The round base of our indoor robot needs a lower edge that hides the chassis from the side. Heights are from the floor, radii from the base's centre, angles from the robot's left with the front at 270°.

- Above: a base cover starts at 99.6 mm, radius 265 mm.
- Chassis plate: underside at 70 mm, radius 241 mm, with eight M4 threads on radius 231 mm at 24, 62, 118, 156, 204, 242, 298 and 336°.
- Six castor plates, 36 mm across, on radius 215 mm at 35, 90, 145, 215, 270 and 325°.
- Out to radius 223 mm, the chassis must stay open from below for two drive wheels, screw heads and the holes that a screwdriver passes.
- A light strip is stuck on underneath, from radius 235.5 to 243.5 mm.
- One sensor looks forward through a 26 mm wide gap just below 99 mm. Another looks down, 62 mm to the right and 219 mm behind the centre.

Shoes will knock it. Nothing may hang below 60 mm. 600 a year.

At 530 mm across, an injection mould would be hard to pay for at 600 a year. A shallow dish vacuum-formed in 3 mm ABS needs only a simple plug, and ABS takes knocks and paint.

The dish's floor becomes a flange under the chassis, from 67 to 70 mm high, held by eight M4 screws in 4.5 mm holes. Its wall rises to 99 mm at radius 265 mm, in line with the cover above and 0.6 mm short of it. The wall leans 4°, so the part leaves the plug. The lower edge is rounded by 20 mm, which still leaves a flat wide enough for the light strip.

A router opens the middle to 450 mm, which clears the outermost screwdriver holes by 2 mm. Six bites of 40 mm clear the castor plates by 2 mm and end at radius 235 mm, just inside the strip. A 14 mm notch lets the downward sensor see the floor, and a slot 26 mm wide and 4 mm deep in the top edge serves the forward one.

The model, in CadQuery:

```python
"""Lower rim."""

import math
import cadquery as cq


def sin(a):
    return math.sin(math.radians(a))


def cos(a):
    return math.cos(math.radians(a))


def tan(a):
    return math.tan(math.radians(a))


def ring(r, angles):
    return [(r * cos(a), r * sin(a)) for a in angles]


SKIN = 3  # wall of the vacuum-formed shells
FORM_DRAFT = 3
RIM_Z, RIM_TOP, RIM_BORE, RIM_ROUND, BASE_R = 67, 99, 225, 20, 265
SLIT_W = 26
SLIT_H = 4
CLEAR = {3: 3.4, 4: 4.5, 5: 5.5, 6: 6.6, 8: 9}  # clearance holes
CASTORS = ring(215, (215, 270, 325, 35, 90, 145))
CASTOR_ROOM = 40
RIM_SCREWS = ring(231, (24, 62, 118, 156, 204, 242, 298, 336))
DROP_AT = (-62, 219)
DROP_NOTCH = 14


def block(x0, x1, y0, y1, z0, z1):
    return cq.Workplane("XY").box(x1 - x0, y1 - y0, z1 - z0, centered=False).translate((x0, y0, z0))


def lathe(*profile):
    """A turned body from its (radius, z) corners."""
    return cq.Workplane("XZ").polyline(profile).close().revolve(360, (0, 0, 0), (0, 1, 0))


def rim_body(inset, top=RIM_TOP):
    flank = lambda z: BASE_R - inset - (RIM_TOP - z) * tan(FORM_DRAFT + 1)
    body = lathe((0, RIM_Z + inset), (flank(RIM_Z + inset), RIM_Z + inset), (flank(top), top), (0, top))
    return body.edges("%CIRCLE").edges("<Z").fillet(RIM_ROUND - inset)


rim = (
    rim_body(0)
    .cut(rim_body(SKIN, RIM_TOP + 1))
    .copyWorkplane(cq.Workplane("XY"))
    .circle(RIM_BORE)
    .cutBlind(RIM_TOP)
    .pushPoints(RIM_SCREWS)
    .circle(CLEAR[4] / 2)
    .cutBlind(RIM_TOP)
    .pushPoints(CASTORS)
    .circle(CASTOR_ROOM / 2)
    .cutBlind(RIM_TOP)
    .pushPoints([DROP_AT])
    .circle(DROP_NOTCH / 2)
    .cutBlind(RIM_TOP)  # the drop sensor looks through it at the floor
    .cut(block(-SLIT_W / 2, SLIT_W / 2, -BASE_R - 1, -RIM_BORE, RIM_TOP - SLIT_H, RIM_TOP + 1))  # the infrared sensor looks through it
)

result = rim
```
